This ring sits between a prosthetic hand and its forearm, turns with the hand, and houses the button of the wrist lock. Datum: the wrist axis and the palm's face, with distances toward the elbow.

- Stem: 19.95 mm, with a 42 mm flange, 2.5 thick, against the palm.
- Four M3 x 12 cap screws enter from the elbow side on an 18 mm radius, at 25, 155, 205 and 335 degrees, into 4 mm inserts flush with the palm's face.
- Forearm: end face at 12 mm. A 20 to 28 mm spring washer set pushes on the collar with 40 N, at 11.25 mm.
- Button, at 90 degrees: 17 mm wide, from 2.8 to 10.95 mm, 19 to 29.5 mm off the axis. It moves 3.5 mm inward and should end flush. Two springs, 3.6 mm across, stand 5 mm to each side of its middle, with their feet 12 mm off the axis.

The lock carries 1.5 N m. 50 a year.

At 50 a year a ring with a pocket is simplest to print, in PETG, lying on its forearm face.

It is 11.25 mm long, so the washer set finds its seat and the ring stays 0.75 mm clear of the forearm. The outside is 52 mm: pressed in 3.5 mm, the button's top comes down from 29.5 to 26 mm and lies flush along its middle. The top is flat and the ring round, so toward its sides it still stands up to 1.1 mm proud. That misses the brief: the button's top must be curved across its width to the ring's 26 mm radius, with its middle left at 29.5 mm. The ring stays as it is.

A recess of 42.4 mm takes the stem's flange, and the ring then lies flat on the palm. The screw heads are sunk 3.5 mm, clear of the forearm. That leaves 7.75 mm under each head and 4.25 mm for its insert.

The button's pocket is 17.6 mm wide, 0.3 mm of play a side, and its floor lies 15.5 mm off the axis, where it stops the button. It is open toward the forearm; the stem's flange and, outside it, a 2.5 mm wall close its other side. Two 4 mm holes in the floor seat the springs and leave 2.3 mm to the stem's bore.

CAD program (CadQuery, mm):

```python
"""Collar. X runs along the wrist axis toward the fingers, from the elbow's axis: the palm's face is at X = 294, and the brief's distances count back from there. Angles run from Y toward Z, so the button is at +Z."""

import math
import cadquery as cq


def polar(r, angle):
    return r * math.cos(math.radians(angle)), r * math.sin(math.radians(angle))


SLIP = 0.2  # printed pieces that push together, a side
PLAY = 0.3  # printed pieces that slide, a side
LEAD_IN = 0.5
CLEAR = {2.2: 2.6, 2.5: 2.9, 2.9: 3.4, 3: 3.4, 4: 4.5, 6: 6.2}
WRIST_X = 282
HAND_X = 294
WRIST_SPRING = (0.4, 3.6, 10, 17, 14)
STEM_D = 19.95
STEM_FLANGE = (42, 2.5)
COLLAR_X, COLLAR_R = WRIST_X + 0.75, 26
COLLAR_HOLES = [polar(18, angle) for angle in (25, 155, 205, 335)]
BUTTON_W = 17
BUTTON_Z = (19, 29.5)
BUTTON_TRAVEL = 3.5
BUTTON_SPRING_Y = 5
BUTTON_SPRING_Z = 12
BUTTON_X = (COLLAR_X + PLAY, HAND_X - STEM_FLANGE[1] - PLAY)

collar = (
    cq.Workplane("YZ", origin=(COLLAR_X, 0, 0))
    .circle(COLLAR_R)
    .extrude(HAND_X - COLLAR_X)
    .faces("<X or >X")
    .edges()
    .chamfer(0.6)
    .faces(">X")
    .workplane(origin=(HAND_X, 0, 0))
    .cboreHole(STEM_D + SLIP, STEM_FLANGE[0] + 2 * SLIP, STEM_FLANGE[1])
)

# The lead-in of a hole.
collar = collar.edges(cq.selectors.RadiusNthSelector(0)).edges(">X").chamfer(LEAD_IN - 0.05)

# Clearance holes under spot faces.
collar = (
    collar.faces("<X")
    .workplane(origin=(COLLAR_X, 0, 0))
    .pushPoints(COLLAR_HOLES)
    .cboreHole(CLEAR[3], 6, 3.5)
)

# the button's pocket, with a lead-in
half, floor = BUTTON_W / 2 + PLAY, BUTTON_Z[0] - BUTTON_TRAVEL
lip = math.sqrt(COLLAR_R**2 - half**2) - 2 * LEAD_IN
pocket = (
    cq.Workplane("YZ", origin=(BUTTON_X[1] + PLAY, 0, 0))
    .polyline([(-half, floor), (half, floor), (half, lip), (half + 3, lip + 3), (-half - 3, lip + 3), (-half, lip)])
    .close()
    .extrude(COLLAR_X - HAND_X)
)

button_springs = (
    cq.Workplane("XY", origin=(sum(BUTTON_X) / 2, 0, BUTTON_SPRING_Z))
    .pushPoints([(0, -BUTTON_SPRING_Y), (0, BUTTON_SPRING_Y)])
    .circle((WRIST_SPRING[1] + 0.4) / 2)
    .extrude(6)
)

result = collar.cut(pocket).cut(button_springs)
```
